We need 150,000 links a year for a wiper gearbox, each turning a crank's circling into the swing of a pinion. From the datum, a 6.04 mm pin pressed in the link, the crank's 8 mm pin stands 42.5 mm away and is also pressed in; a plate holds the datum 27 mm from the axis of a hardened 17-tooth pinion, module 1.5 and 4.2 mm thick, on which the link rolls through about 69°, centred near 84° from the line to the crank pin. There are 4.3 mm between the wheel above and the plate below, a blocked blade puts 940 N on the teeth, everything runs in grease, and our shop has no fine-blanking press.

At 27 mm centres, a 17-tooth pinion of module 1.5 wants a 19-tooth partner. I need only part of it: 69° is 3.6 tooth pitches, and with six teeth one still stands beyond the line of centres at each end, so the mesh never runs out.

The link is C45, 4 mm thick, which leaves 0.3 mm in the gap. With no fine-blanking, the outline is blanked with a plain sector, the holes are reamed, and the teeth are milled and induction-hardened. The holes stay soft for their press fits: 6.0 mm, and 7.96 mm for the crank pin, with at least 5 mm of steel round each.

The teeth also bend the bar: 940 N at 14.25 mm radius is 13.4 N m, held by 315 N at the crank pin. Where the 11 mm bar leaves the sector's boss, that is 315 x 36 / 80.7 = 141 MPa. The crank pin's whole force points at the pitch point, which at the far end of the roll lies 49.2 mm along the bar and 12.6 mm across it, so the bar also carries 315 x 49.2 / 12.6 = 1,230 N lengthwise: 28 MPa over its 44 mm². Together that is 169 MPa, well within C45.

The part in CadQuery (millimetres):

```python
"""Toothed link."""

from math import acos, cos, degrees, pi, radians, sin, tan
import cadquery as cq


def polar(r, angle):
    return r * cos(radians(angle)), r * sin(radians(angle))


LINK_L = 42.5
LINK_T = 4
GEAR_MODULE = 1.5
SECTOR_TEETH = 19
SECTOR_FIRST = 36
SECTOR_COUNT = 6
GEAR_BACKLASH = 0.07
CRANK_PIN_D = 8
SECTOR_PIN_D = 6


def gear_sector(module, teeth, backlash, count):
    """Outline of a sector of count involute teeth of 20 degrees, the first on +x."""
    pitch = module * teeth / 2
    base, root, tip = pitch * cos(radians(20)), pitch - 1.25 * module, pitch + module
    involute = lambda r: tan(acos(base / r)) - acos(base / r)
    half = lambda r: degrees(pi / 2 / teeth - backlash / 2 / pitch + involute(pitch) - involute(max(r, base)))
    step = 360 / teeth
    flank = [base + (tip - base) * k / 4 for k in range(5)]

    outline = cq.Workplane("XY").moveTo(0, 0)
    for k in range(count):
        rising = [polar(r, k * step - half(r)) for r in flank]
        falling = [polar(r, k * step + half(r)) for r in reversed(flank)]
        outline = (
            outline.lineTo(*polar(root, k * step - half(root)))
            .lineTo(*rising[0])
            .spline(rising[1:], includeCurrent=True)
            .lineTo(*falling[0])
            .spline(falling[1:], includeCurrent=True)
            .lineTo(*polar(root, k * step + half(root)))
        )
    return outline.close()


sector = (
    gear_sector(GEAR_MODULE, SECTOR_TEETH, GEAR_BACKLASH, SECTOR_COUNT)
    .extrude(LINK_T)
    .rotate((0, 0, 0), (0, 0, 1), SECTOR_FIRST)
)
bar = cq.Workplane("XY").box(LINK_L, 11, LINK_T, centered=(False, True, False))
sector_boss = cq.Workplane("XY").circle(8.5).extrude(LINK_T)
crank_boss = cq.Workplane("XY").center(LINK_L, 0).circle(9).extrude(LINK_T)

result = (
    bar.union(sector_boss)
    .union(crank_boss)
    .union(sector)
    .faces(">Z").workplane(origin=(0, 0, 0)).hole(SECTOR_PIN_D)
    .faces(">Z").workplane(origin=(LINK_L, 0, 0)).hole(CRANK_PIN_D - 0.04)
)
```
